Balls of 40 mm rise in single file through an open-fronted channel in a ball launcher. This part closes the front, shows the balls, and comes off without tools. Positions: x from the channel's centreline, z from the table.

- The channel is 43 mm wide. It is straight from z = 250 down to 162.6, then bends right on a 50 mm centreline radius about (50, 162.6). Cover it to 222° of that circle.
- Left: two fixed hooks, 9.4 mm wide, at z = 183 and 230. They reach in to x = -24.9, with 2.65 mm beneath.
- Right: M3 studs at x = 29, z = 181 and 226, with 10 mm thumb nuts.
- A circle of 38 mm radius about (0, 83) stays free for moving springs.
- Below about z = 155 a plate on the same face borders the cover. Its cutout runs 27.1 mm each side of the channel's centreline, and leaves 2.4 mm more for a slide to the right.
- The part above starts at z = 249.3 at the cover; its joint slopes up to 250 at the rear.
- A jammed ball may press with 25 N.
- 10,000 a year.

It has to be clear and survive knocks from balls and hands, so I mould it in polycarbonate. The back is flat and everything else rises forward, which gives a plain parting.

The plate is 2.5 mm thick, to slip under the hooks with 0.15 mm to spare. It follows the channel at 26.5 mm each side of the centreline, so 1.6 mm lies under each hook. The stud holes are slots 3.6 mm wide and 2.4 mm long in travel: with the nuts off, the cover slides right, clears the hooks and lifts away. Round lobes carry the nuts.

A ball pressing with 25 N midway between hooks and nuts, about 50 mm apart, bends the bare plate to about 7 MPa, which is low. A raised frame, one upright and two cross ribs, 1.6 mm high, stiffen it further. The lower end hangs free and is the harder case: a ball at z = 130 presses about 50 mm below the lowest hook and nut. That makes 25 × 50 = 1250 N mm on a plate 53 mm wide (55 mm³), or about 23 MPa if it were bare. With the ribs the end gives about 5 mm, too little to let a ball out, and their crests take nearly 40 MPa in compression. Polycarbonate yields near 60 MPa, so the end holds and springs back. The frame starts 3 mm inside the edge, clear of the hooks. The lower end is cut to the 38 mm circle.

The part in CadQuery (millimetres):

```python
"""Clear cover."""

import math
import cadquery as cq

WALL = 2.5
FEED_Z = 83
FACE_Y = 64.5
SEAM_Z = 250
ORBIT_R, BEND_R = 44, 50  # radii of the balls' path: round (0, FEED_Z), then up into the channel
BEND = (BEND_R, FEED_Z + math.sqrt((ORBIT_R + BEND_R) ** 2 - BEND_R ** 2))
EYE_R = 38
COVER_X, COVER_Y, COVER_END = 26.5, FACE_Y - WALL, 222  # it ends at this angle of the bend
COVER_RIB, COVER_RIB_ZS = 1.6, (172, 218)
STUD_X = 29
STUD_ZS = (181, 226)
HOOK_REACH = 2.4


def tan(angle):
    return math.tan(math.radians(angle))


def polar(radius, angle, centre=(0, 0)):
    return (centre[0] + radius * math.cos(math.radians(angle)), centre[1] + radius * math.sin(math.radians(angle)))


def bearing(start, end):
    return math.degrees(math.atan2(end[1] - start[1], end[0] - start[0]))


def front(y):
    """Workplane in x and z; it faces the player."""
    return cq.Workplane("XZ", origin=(0, y, 0))


def oblongs(y, reach, width):
    """Slots from the studs' centres to a distance of reach towards the channel."""
    return front(y).pushPoints([(STUD_X - reach / 2, z) for z in STUD_ZS]).slot2D(reach + width, width)


def cover_shape(y, grow, spread=0.0):
    """The clear cover follows the channel down and round its bend; spread moves every side outwards."""
    half, top, end = COVER_X + grow, SEAM_Z - 1 + grow, COVER_END + 1.4 * grow
    outer = polar(BEND_R + half, end - grow / 2, BEND)
    inner = polar(BEND_R - half, end + 2 * grow, BEND)

    # the end's line, as its distance from the bend's centre in the direction it faces
    way = bearing(outer, inner) - 90
    nx, nz = polar(1, way)
    reach = (outer[0] - BEND[0]) * nx + (outer[1] - BEND[1]) * nz + spread

    half, top = half + spread, top + spread
    r_out, r_in = BEND_R + half, BEND_R - half
    outer = polar(r_out, way - math.degrees(math.acos(reach / r_out)), BEND)
    inner = polar(r_in, way - math.degrees(math.acos(reach / r_in)), BEND)
    return (
        front(y)
        .moveTo(-half, top)
        .lineTo(-half, BEND[1])
        .threePointArc(polar(r_out, 200, BEND), outer)
        .lineTo(*inner)
        .threePointArc(polar(r_in, 200, BEND), (half, BEND[1]))
        .lineTo(half, top)
        .close()
    )


rib = COVER_RIB
cover = cover_shape(FACE_Y, 0).extrude(WALL, taper=1)
cover = cover.union(oblongs(FACE_Y, 6, 16).extrude(WALL, combine=False, taper=2))

# raised frame, with one upright and two cross ribs
frame = cover_shape(COVER_Y, -3).extrude(rib, taper=5)
# the opening is widest at the frame's crest
frame = frame.cut(cover_shape(COVER_Y - rib, -3 - rib, rib * tan(5)).extrude(-rib, taper=5))
cover = cover.union(frame)

low, high = BEND[1] - 32, SEAM_Z - 5
cover = cover.union(front(COVER_Y).center(0, (low + high) / 2).rect(rib, high - low).extrude(rib, taper=5))
for z in COVER_RIB_ZS:
    cover = cover.union(front(COVER_Y).center(0, z).rect(2 * (COVER_X - 4), rib).extrude(rib, taper=5))

cover = cover.cut(oblongs(COVER_Y, 6, 12).extrude(3, combine=False))
cover = cover.cut(oblongs(FACE_Y, HOOK_REACH, 3.6).extrude(WALL, combine=False))  # slides out from under the hooks

# room for the moving springs
depth = WALL + rib
eye = cq.Solid.makeCone(EYE_R, EYE_R + depth * tan(1), depth, cq.Vector(0, FACE_Y, FEED_Z), cq.Vector(0, -1, 0))
cover = cover.cut(cq.Workplane(obj=eye))

result = cover
```
